The front of a patrol robot's lower body needs a cover that carries its forward sensors. Taking heights from the floor and angles from straight ahead, the round body has a radius of 340 mm at 180, 337 at 360 and 330 at 530; the skirt ends at 178, the chest begins at 532, and the seams to the side panels are bowed, lying 251 mm ahead of the middle at 170, 248 at 300 and 273 at 540. Brackets take M4 screws at ±39 degrees, 206 high, and ±23 degrees, 421 high. Two sensor ports have M24 necks at ±22 degrees, 489 high; on the centre line come a forward-facing camera cup of 53 mm at 446 with a 53.4 mm window on its end, its holder's M4 screws at 402 and 323, and a 15.8 mm ultrasonic head at 359. People lean on it, and 60 are made a year.

Sixty large curved panels a year do not pay for an injection mould, so I vacuum form 4 mm ABS, trim it and paint it white. The panel pulls off its tool straight ahead: at its widest, 460 mm, the surface still stands about 47 degrees off the pull, so draft is no concern.

It runs from 180 to 531 mm high and stops 0.5 mm short of the bowed seam line on each side; between about 200 and 290 mm high the 460 mm width trims the outer edge further back, to 1.4 mm short at most. Four M4 screws into the brackets hold it, in 5.5 mm holes that forgive small errors in forming.

The fittings decide how each hole is cut. Ports, ultrasonic head and screws seat on the surface, so their holes are square to it: 24.5 mm for the M24 necks and 16 mm for the head. The camera cup points level ahead, so its 54 mm hole is cut straight from the front and leaves 0.5 mm round the cup and 0.3 mm round its window.

The model, in CadQuery:

```python
"""Belly panel."""

import math
import cadquery as cq

SKIN = [(340, 160), (337, 360), (330, 530), (317, 700), (304, 820), (288, 930), (266, 1037), (250, 1095), (228, 1150), (196, 1205), (160, 1246), (88, 1285), (0, 1300)]
WALL = 4
SEAM = 1
SKIRT_TOP = 179
WAIST = 532
PANEL_W = 460
PANEL_EDGE = [(-251, 170), (-248, 300), (-273, 540)]  # the belly panel's bowed edge from the side: (y, z)
PORT_AT, PORT_Z = 22, 489
PORT_NECK_D = 24
EYE_D = 54
EYE_Z = 446
SONAR_HOLE = 16
SHELL_HOLE = 5.5


def both(bearing, z):
    return [(bearing, z), (-bearing, z)]


BELLY_SONAR = (0, 359)
PORTS = both(PORT_AT, PORT_Z)
HOLDER_SCREWS = [(0, 402), (0, 323)]
BRACKET_SCREWS = both(39, 206) + both(23, 421)
FAR = 450

MERIDIAN = cq.Edge.makeSpline(
    [cq.Vector(x, z, 0) for x, z in SKIN],
    tangents=[cq.Vector(-0.01, 1, 0), cq.Vector(-1, 0, 0)],
)


def beside(curve, distance, count=60):
    """Points at a distance to the left of a plane curve."""
    points = []
    for k in range(count + 1):
        p, t = curve.positionAt(k / count), curve.tangentAt(k / count)
        points.append((p.x - distance * t.y, p.y + distance * t.x))
    return points


def crossing(value, low=0.0, high=1.0):
    """Where a value that is negative at low and positive at high passes zero."""
    for _ in range(30):
        middle = (low + high) / 2
        low, high = (middle, high) if value(middle) < 0 else (low, middle)
    return high


def skin_at(z):
    """The skin's radius at a height, and how far it leans inward there."""
    t = crossing(lambda t: MERIDIAN.positionAt(t).y - z)
    return MERIDIAN.positionAt(t).x, math.degrees(math.asin(-MERIDIAN.tangentAt(t).x))


def on_skin(bearing, z):
    """A workplane on the skin, with its z axis pointing out."""
    radius, lean = skin_at(z)
    place = cq.Location((0, 0, 0), (0, 0, 1), bearing) * cq.Location((0, -radius, z), (1, 0, 0), 90 - lean)
    return cq.Workplane(cq.Plane(place))


def body(depth=0.0):
    """All that lies deeper than this under the skin."""
    points = beside(MERIDIAN, depth)
    ends = [MERIDIAN.tangentAt(0), MERIDIAN.tangentAt(1)]
    return (
        cq.Workplane("YZ")
        .spline(
            points,
            tangents=[(t.x, t.y) for t in ends],
            parameters=[k / len(points) for k in range(len(points))],
        )
        .lineTo(0, points[0][1])
        .close()
        .revolve(360, (0, 0), (0, 1))
    )


def before_edge(shift):
    """All that lies ahead of the bowed seams, where the belly panel meets the side panels."""
    start, middle, end = [(y + shift, z) for y, z in PANEL_EDGE]
    return (
        cq.Workplane("YZ")
        .workplane(offset=-FAR)
        .moveTo(*start)
        .threePointArc(middle, end)
        .lineTo(-FAR, end[1])
        .lineTo(-FAR, start[1])
        .close()
        .extrude(2 * FAR)
    )


SHELL_HOLES = {
    SHELL_HOLE: BRACKET_SCREWS + HOLDER_SCREWS,
    SONAR_HOLE: [BELLY_SONAR],
    PORT_NECK_D + 0.5: PORTS,
}

low, high = SKIRT_TOP + SEAM, WAIST - SEAM
panel = (
    cq.Workplane("XY", origin=(0, 0, low))
    .box(PANEL_W, 2 * FAR, high - low, centered=(True, True, False))
    .intersect(before_edge(-SEAM / 2))
    .intersect(body())
    .cut(body(WALL))
)

for d, spots in SHELL_HOLES.items():
    for spot in spots:
        panel = panel.cut(on_skin(*spot).workplane(offset=-3 * WALL).circle(d / 2).extrude(4 * WALL))

panel = panel.cut(cq.Workplane("XZ").center(0, EYE_Z).circle(EYE_D / 2).extrude(FAR))

result = panel
```
